We need the insulating body of a parking bushing for 600 A cable connectors, 3,000 a year. Take the front of its shoulder as datum.

- Forward of it: a sealing cone 52.1 mm across at the foot, 39.9 mm at the tip and 81 mm long. The shoulder is 76 mm across.
- A metal live insert lies on the axis, its face 82 mm forward and its rounded inner end 34 mm forward. A blunt straight knurl on its 24 mm waist grips the body against torque.
- An earthed metal insert, 25 mm long, enters from behind and stands 0.5 mm out of the underside. A gripping band on it ends 14.5 mm above the underside.

A rubber connector slides over the greased cone and seals on it. Between the inserts the body must stand 125 kV impulse at no more than 6 kV/mm on average. It passes 81 N m from one insert to the other and carries 200 N sideways, 90 mm forward. The outside behind the cone must be at earth potential. Vaults may flood.

At 6 kV/mm, 125 kV needs at least 20.8 mm of sound insulation between the inserts. I make the collar 16 mm thick. That buries the whole gripping band and leaves 34 + 16 − 24.5 = 25.5 mm, or 4.9 kV/mm.

The body is solid and about 49 mm thick there, so a material that shrinks into voids is out. Silica-filled epoxy, gelled under pressure round both inserts, is fed while it shrinks and bonds to the metal, which also keeps water out.

The mould opens along the axis, so the cone has no seam for the rubber to seal over. The cone's own taper releases it, and the collar gets 0.5° of draft. Tip and root are rounded to 2.5 mm and the collar's front edge to 3 mm.

The cable makes 18 N m at the cone's foot. There the earthed insert hollows the section to about 36 mm inside, and the stress is about 1.7 MPa. A semiconducting coat earths the collar and underside; the cone is masked.

The model, in CadQuery:

```python
"""Body. The origin is the centre of the underside, +Z points forward; the front of the shoulder lies at Z = 16."""

from math import radians, tan
import cadquery as cq

CONE_TIP_D, CONE_FOOT_D, CONE_L = 39.9, 52.1, 81
COLLAR_D, COLLAR_H = 76, 16
COLLAR_DRAFT = 0.5
TIP_R, ROOT_R, COLLAR_R, HEEL_R = 2.5, 2.5, 3, 0.5
FACE_D, FACE_PROUD, EDGE_BREAK = 31.75, 1, 0.3
LIVE_L, FLANGE_L, WAIST_END, WAIST_D, BULB_D = 48, 8, 29, 24, 28
BULB_RAMP, BLEND_R = 30, 3
BASE_D, BASE_L, BASE_DOME_R, BASE_PROUD = 36, 25, 10, 0.5
BAND_D, BAND_AT, BAND_L, BAND_RAMP = 40, 6, 8, 1  # a diamond-knurled band keys it against torque and pull
FACE_Z = COLLAR_H + CONE_L + FACE_PROUD


def live_blank():
    """Flange, waist and domed bulb, blended to keep the electric field low."""
    face, waist, bulb = FACE_D / 2, WAIST_D / 2, BULB_D / 2
    bulb_start = WAIST_END + (bulb - waist) / tan(radians(BULB_RAMP))
    blank = (
        cq.Workplane("XZ")
        .lineTo(face - EDGE_BREAK, 0)
        .lineTo(face, -EDGE_BREAK)
        .lineTo(face, -FLANGE_L)
        .lineTo(waist, waist - face - FLANGE_L)
        .lineTo(waist, -WAIST_END)
        .lineTo(bulb, -bulb_start)
        .lineTo(bulb, bulb - LIVE_L)
        .tangentArcPoint((0, -LIVE_L), relative=False)
        .close()
        .revolve(360, (0, 0), (0, 1))
    )
    # the rings from the flange to the bulb have their centres on the axis
    rings = cq.selectors.BoxSelector((-1, -1, -bulb_start - 0.5), (1, 1, -FLANGE_L + 0.5))
    return blank.edges(rings).fillet(BLEND_R)


def base_blank():
    """Neck, knurled band and dome."""
    neck, band = BASE_D / 2, BAND_D / 2
    return (
        cq.Workplane("XZ")
        .lineTo(neck, 0)
        .lineTo(neck, BAND_AT - BAND_RAMP)
        .lineTo(band, BAND_AT)
        .lineTo(band, BAND_AT + BAND_L)
        .lineTo(neck, BASE_L - BASE_DOME_R)
        .threePointArc(
            (neck - BASE_DOME_R * (1 - 0.5 ** 0.5), BASE_L - BASE_DOME_R * (1 - 0.5 ** 0.5)),
            (neck - BASE_DOME_R, BASE_L),
        )
        .lineTo(0, BASE_L)
        .close()
        .revolve(360, (0, 0), (0, 1))
    )


tip, rim = COLLAR_H + CONE_L, COLLAR_D / 2
heel = rim + COLLAR_H * tan(radians(COLLAR_DRAFT))
section = cq.Sketch().polygon([
    (0, 0), (heel, 0), (rim, COLLAR_H),
    (CONE_FOOT_D / 2, COLLAR_H), (CONE_TIP_D / 2, tip), (0, tip), (0, 0),
])
for corner, radius in (((rim, COLLAR_H, 0), COLLAR_R), ((CONE_FOOT_D / 2, COLLAR_H, 0), ROOT_R),
                       ((CONE_TIP_D / 2, tip, 0), TIP_R), ((heel, 0, 0), HEEL_R)):
    section = section.vertices(cq.selectors.NearestToPointSelector(corner)).fillet(radius).reset()

result = (
    cq.Workplane("XZ")
    .placeSketch(section)
    .revolve(360, (0, 0), (0, 1))
    .cut(live_blank().translate((0, 0, FACE_Z)))
    .cut(base_blank().translate((0, 0, -BASE_PROUD)))
)
```
